Each side brush of our sweeping robot needs a cover that meets kerbs and posts before the brush's plastic block does. It turns with the brush at 100 rpm.

Zero is the underside of the drive hub above it, on the brush's axis. The hub is 142 mm across, with three M8 threads on a 110 mm circle. Below the cover hangs the brush block: 256 mm across, 20.5 mm high, with a 40 mm centre hole and three 9 mm holes on the same circle. Bolts from below clamp block and cover to the hub. The bristles splay outward and down from the block's underside.

An obstacle pushes on the rim with about 150 N before the brush swings away, and the rim then slides along it. Wet grit all day. 400 a year; no press tools.

The rim slides along whatever it hits, so it has to be round, smooth and without a seam. Spinning gives that from a flat disc over one simple former, which suits 400 a year without a press tool.

I use 1.5 mm S235, powder coated. The dish is 264 mm across and 22 mm deep. That leaves 2.5 mm round the 256 mm block and brings the rim level with the block's underside: it shields the full height, and the bristles splay free below it. The turned-down rim also stiffens the thin disc against the 150 N push. The top corner has a 3 mm radius outside, so it doesn't catch on a post. Trimming leaves the rim's lower edge sharp just where it meets posts and the hands that change the brush, so both its corners are rounded by 0.5 mm before the guard is coated.

Three 9 mm holes on the 110 mm circle let the brush's own bolts clamp the guard, so it needs no fasteners of its own. The 40 mm centre hole matches the block's.

CAD program (CadQuery, mm):

```python
"""Brush guard. A spun dish over the bristles' block; its top face is z = 0."""

import cadquery as cq

CLEAR = {3: 3.4, 4: 4.5, 5: 5.5, 6: 6.6, 8: 9, 10: 11}
GUARD_D = 264
GUARD_H = 22
GUARD_T = 1.5
BRUSH_PCD = 110
GUARD_BORE = 40
RIM_EDGE_R = 0.5  # on both corners of the trimmed edge, before coating

rim = GUARD_D / 2
bend = rim - 2 * GUARD_T  # the bend has an inside radius of one thickness

guard = (
    cq.Workplane("XZ")
    .moveTo(GUARD_BORE / 2, 0)
    .lineTo(bend, 0)
    .tangentArcPoint((rim, -2 * GUARD_T), relative=False)
    .lineTo(rim, -GUARD_H)
    .lineTo(rim - GUARD_T, -GUARD_H)
    .lineTo(rim - GUARD_T, -2 * GUARD_T)
    .tangentArcPoint((bend, -GUARD_T), relative=False)
    .lineTo(GUARD_BORE / 2, -GUARD_T)
    .close()
    .revolve(360, (0, 0, 0), (0, 1, 0))
)
guard = guard.faces("<Z").edges().fillet(RIM_EDGE_R)
guard = guard.copyWorkplane(cq.Workplane("XY")).polarArray(BRUSH_PCD / 2, 0, 360, 3).hole(CLEAR[8])

result = guard
```
